This is the outer half of a small gearbox that drives a toy car's wheel. x runs from the output shaft toward the motor, z outward from the joint face.

- Side plate: 2 mm thick, at z = 9.5. Holes: 8 mm at the shaft, 4.2 mm at x = 11. M3 screws pass at x = 20.5, y = ±8.75.
- Shaft: 5.48 mm at z = 7.8, 5.42 mm at 10.7, loaded with up to 20 N at stall.
- Gear pin: 2 mm, at x = 11, ending at z = 9.9.
- Gears: radius 8.9 mm round the shaft, 7.5 mm round the pin, up to z = 7.8.
- Motor: 20 mm can, 15 mm over flats, face at x = 26.6, with a 6 mm boss and a 6.3 mm pinion reaching x = 16.3.
- Inner half: 1.6 mm dowels, 2 mm long, at x = −8.4, y = ±8.5. 2.2 mm screws at x = 23.3, y = ±5.
- Motor strap: windows 5.6 mm wide, starting at x = 30.2, outside at z = 9.48.

Indoor use, 40,000 a year.

Bearing, gear chamber and motor cradle must line up, so one ABS moulding forms all three. The gear chamber's walls are 1.4 mm, with 0.6° of draft.

The shaft runs in a plain 5.63 mm bore. A 7.6 mm collar stands 0.8 mm into the plate's 8 mm hole and lengthens the bore to 2.2 mm. Less its lead-in, the pressure is 20 / (5.45 × 1.9) = 1.9 MPa.

A 4 mm boss, 1.9 mm high, enters the plate's second hole and locates the box. The same boss holds the gear pin in a blind hole, so the pin cannot work out.

The chamber ends at x = 18. Only a slot 7.2 mm wide runs on for the pinion, and the solid beside it carries the closing screws. Their heads sink 2 mm, clear of the plate. Each head's 4.5 mm well reaches down to z = 7.5. With its roof at z = 8.1, like the chamber's, the slot would pass 0.14 mm from the wells, and ABS will not surely fill so thin a wall. So the slot's roof comes down to z = 6 from x = 19 on, 0.5 mm beyond the gear on the pin. That leaves 1.5 mm under the wells and still clears the pinion.

The cradle has 0.05 mm of play a side round the can. The strap's lug is 0.9 mm high, with a ramp toward the motor and a square face behind. There is also a small tab with a 2.8 mm hole at the far end.

CAD program (build123d, mm):

```python
"""Gearbox front. The half toward the side plate, with the shaft's bearing and the locating peg."""

from functools import cache
from build123d import *

CUT, KEEP = Mode.SUBTRACT, Mode.INTERSECT
SIDES = (1, -1)
SCREW_CLEAR = 2.4
LEAD_IN = 0.3
BOX_END, BOX_FRONT, BOX_HALF, BOX_THICK, BOX_WALL, NECK_END, NECK_FLAT = -11.3, 26.6, 11.4, 9.5, 1.4, 37.5, 8.5
PIN_X, MOUNT_X, MOUNT_Y, LUG_X, TAB_X, CLOSER, DOWEL = 11, 20.5, 8.75, 32, -13.8, (23.3, 5), (-8.4, 8.5)
SHAFT_D = 5.4
PIN_D = 2
SHAFT_PLAY = 0.15
PINION_X, PINION_LONG = 16.3, 4.8
CAN_D = 20
CAN_FLATS = 15


def outline(points, radius=0, plane=Plane.XY):
    """A polygon on a plane; a third number rounds that corner alone."""
    if sum(a[0] * b[1] - a[1] * b[0] for a, b in zip(points, points[1:] + points[:1])) < 0:
        points = points[::-1]
    with BuildSketch(plane) as s:
        Polygon(*[p[:2] for p in points], align=None)
        for x, y, *own in points:
            if r := own[0] if own else radius:
                fillet(s.vertices().sort_by_distance((x, y, 0))[0], r)
    return s.sketch


def panel(z, wide, long, radius=0, at=(0, 0)):
    with BuildSketch(Plane.XY.offset(z)) as s:
        with Locations(at):
            RectangleRounded(wide, long, radius) if radius else Rectangle(wide, long)
    return s.sketch


def span(z, x0, x1, y0, y1, radius=0):
    return panel(z, abs(x1 - x0), abs(y1 - y0), radius, ((x0 + x1) / 2, (y0 + y1) / 2))


def discs(z, d, points=((0, 0),), plane=Plane.XY):
    with BuildSketch(plane.offset(z)) as s:
        with Locations(*points):
            Circle(d / 2)
    return s.sketch


def flatted(z, d, flats, plane=Plane.XY):
    with BuildSketch(plane.offset(z)) as s:
        Circle(d / 2)
        Rectangle(2 * d, flats, mode=KEEP)
    return s.sketch


def lead_in(z, d, way=1, points=((0, 0),)):
    """The cone that eases a bore's mouth; the bore runs from z toward way."""
    with BuildPart() as p:
        extrude(discs(z, d + 2 * LEAD_IN, points), way * (LEAD_IN + 0.1), taper=45)
    return p.part


ROOM = BOX_THICK - BOX_WALL
CLOSERS, MOUNTS, DOWELS = ([(x, s * y) for s in SIDES] for x, y in (CLOSER, (MOUNT_X, MOUNT_Y), DOWEL))
LUG, LUG_TOP, HEAD_WELL = (3.2, 5), NECK_FLAT + 0.9, 2
SLOT_X, SLOT_ROOF = 19, 6  # from this x on, the pinion's slot is lower than the chamber
JOURNAL_D = SHAFT_D + 0.08


@cache
def gearbox_room():
    """What a half encloses: the gear chamber and the motor's cradle."""
    r, wall = BOX_HALF - BOX_WALL, PIN_X + 7
    half = [(BOX_END + BOX_WALL, r, r - 1), (wall, r, 1), (wall, 3.6, 0), (PINION_X + PINION_LONG + 0.4, 3.6, 0),
            (PINION_X + PINION_LONG + 0.4, 2.2, 0), (BOX_FRONT - 2, 2.2, 0)]
    with BuildPart() as p:
        extrude(outline(half + [(x, -y, f) for x, y, f in half[::-1]]), ROOM, taper=0.6)
        extrude(discs(BOX_FRONT - 2.1, 6.1, plane=Plane.YZ), 2.1)
        cradle = extrude(flatted(BOX_FRONT - 0.2, CAN_D + 0.1, CAN_FLATS + 0.1, Plane.YZ), NECK_END - BOX_FRONT + 0.2, mode=Mode.PRIVATE)
        add(cradle & extrude(outline([(BOX_FRONT - 0.09, 0), (NECK_END, 0), (NECK_END, ROOM), (BOX_FRONT, ROOM)], plane=Plane.XZ),
                             BOX_HALF, both=True, mode=Mode.PRIVATE))
        split(bisect_by=Plane.XY)
    return p.part


@cache
def gearbox_shell():
    """What both halves share; the joint face lies on z = 0."""
    with BuildPart() as p:
        extrude(outline([(BOX_END, -BOX_HALF, 4.5), (BOX_FRONT, -BOX_HALF), (BOX_FRONT, BOX_HALF), (BOX_END, BOX_HALF, 4.5)]), BOX_THICK, taper=0.6)
        extrude(flatted(BOX_FRONT - 0.5, 2 * BOX_HALF - 0.4, 2 * NECK_FLAT, Plane.YZ), NECK_END - BOX_FRONT + 0.5)
        split(bisect_by=Plane.XY)
        extrude(span(0, TAB_X - 2.5, BOX_END + 1, -2.5, 2.5, 0.5), 1.3)
        extrude(outline([(LUG_X - LUG[0] / 2, NECK_FLAT), (LUG_X + LUG[0] / 2, NECK_FLAT), (LUG_X - 0.4, LUG_TOP), (LUG_X - LUG[0] / 2, LUG_TOP)],
                        plane=Plane.XZ), LUG[1] / 2, both=True)
        add(gearbox_room(), mode=CUT)
        extrude(discs(0, 2.8, [(TAB_X, 0)]), 2, mode=CUT)
        extrude(discs(0, 3.4, MOUNTS), BOX_THICK, taper=0.6, mode=CUT)
        extrude(discs(0, 1.6, [(BOX_FRONT - 2.3, s * MOUNT_Y) for s in SIDES]), 6, taper=0.6, mode=CUT)
    return p.part


with BuildPart() as p:
    add(gearbox_shell())
    # the slot's low roof leaves 1.5 mm under the wells for the screws' heads
    extrude(span(SLOT_ROOF, SLOT_X, BOX_FRONT - 2, -3.6, 3.6), ROOM + 0.5 - SLOT_ROOF, taper=-0.6)
    extrude(discs(BOX_THICK, 7.6), 0.8)
    extrude(discs(BOX_THICK, 4, [(PIN_X, 0)]), 1.9)
    extrude(discs(ROOM, JOURNAL_D + SHAFT_PLAY), 4, mode=CUT)
    extrude(discs(ROOM, PIN_D + 0.05, [(PIN_X, 0)]), 2.1, mode=CUT)
    add([lead_in(ROOM, JOURNAL_D + SHAFT_PLAY), lead_in(ROOM, PIN_D, points=[(PIN_X, 0)]), lead_in(0, 1.5, points=DOWELS)], mode=CUT)
    extrude(discs(0, SCREW_CLEAR + 0.05, CLOSERS), BOX_THICK, taper=0.6, mode=CUT)
    extrude(discs(BOX_THICK, 4.5, CLOSERS), -HEAD_WELL, mode=CUT)
    extrude(discs(0, 1.7, DOWELS), 3, taper=0.6, mode=CUT)

result = p.part
```
